A refrigerator door's magnetic gasket must snap in and pull out again for cleaning. Design the long side of the frame that holds it in the door's back.

The frame's centre line measures 474 x 670 mm, and four pieces meet at its corners. Taking that line as zero, the warm outer skin ends 5 mm to one side and the cold inner panel 5 mm to the other; their faces are flush, and no metal may bridge them. Foam is injected behind, after the frame is in place, and must not enter it. The gasket's barbed dart has a neck 3.6 mm wide and 1 mm long, then a barb 6 mm wide, and ends 6 mm below the gasket's base. That base is 22 mm wide. 9,000 long sides are needed a year.

The section is the same all along and has to insulate, so I extrude it in PVC, with 1 mm walls throughout for even cooling.

Its core is a closed-bottomed channel, 10 mm wide outside to fill the gap between the sheets, and 7 mm deep. Being closed, it keeps the foam out. Two lips narrow its mouth to 4 mm: the 3.6 mm neck passes and the 6 mm barb catches behind them. The lips are 1 mm thick, to match the neck's length. Inside there are 8 mm of width for the barb and 1 mm to spare under its tip.

Wings reach 11 mm to each side of the centre line. They lap 6 mm over each sheet, hide the cut edges, and give the gasket's 22 mm base a flat seat. The piece is sawn with 45° mitres, 670 mm long on the centre line, and the foam holds it.

The model, in CadQuery:

```python
"""Retainer side."""

import cadquery as cq

DOOR_H = 720
GASKET_IN = 25
DART_W = 4
RETAINER_W, RETAINER_D, RETAINER_T = 10, 7, 1
GASKET_H = DOOR_H - 2 * GASKET_IN
RETAINER = [(RETAINER_W / 2, -RETAINER_D), (RETAINER_W / 2, 0), (11, 0), (11, RETAINER_T), (DART_W / 2, RETAINER_T), (DART_W / 2, 0),
            (RETAINER_W / 2 - RETAINER_T, 0), (RETAINER_W / 2 - RETAINER_T, RETAINER_T - RETAINER_D)]
RETAINER += [(-x, y) for x, y in RETAINER[::-1]]
length = GASKET_H

# 45 degree mitres at both ends, longest on the -x side
reach = 2 * RETAINER_W
mitre = (
    cq.Workplane("XZ")
    .polyline([
        (-reach, -length / 2 - reach),
        (reach, -length / 2 + reach),
        (reach, length / 2 - reach),
        (-reach, length / 2 + reach),
    ])
    .close()
    .extrude(2 * RETAINER_D, both=True)
)

result = (
    cq.Workplane("XY")
    .polyline(RETAINER)
    .close()
    .extrude(length, both=True)
    .intersect(mitre)
)
```
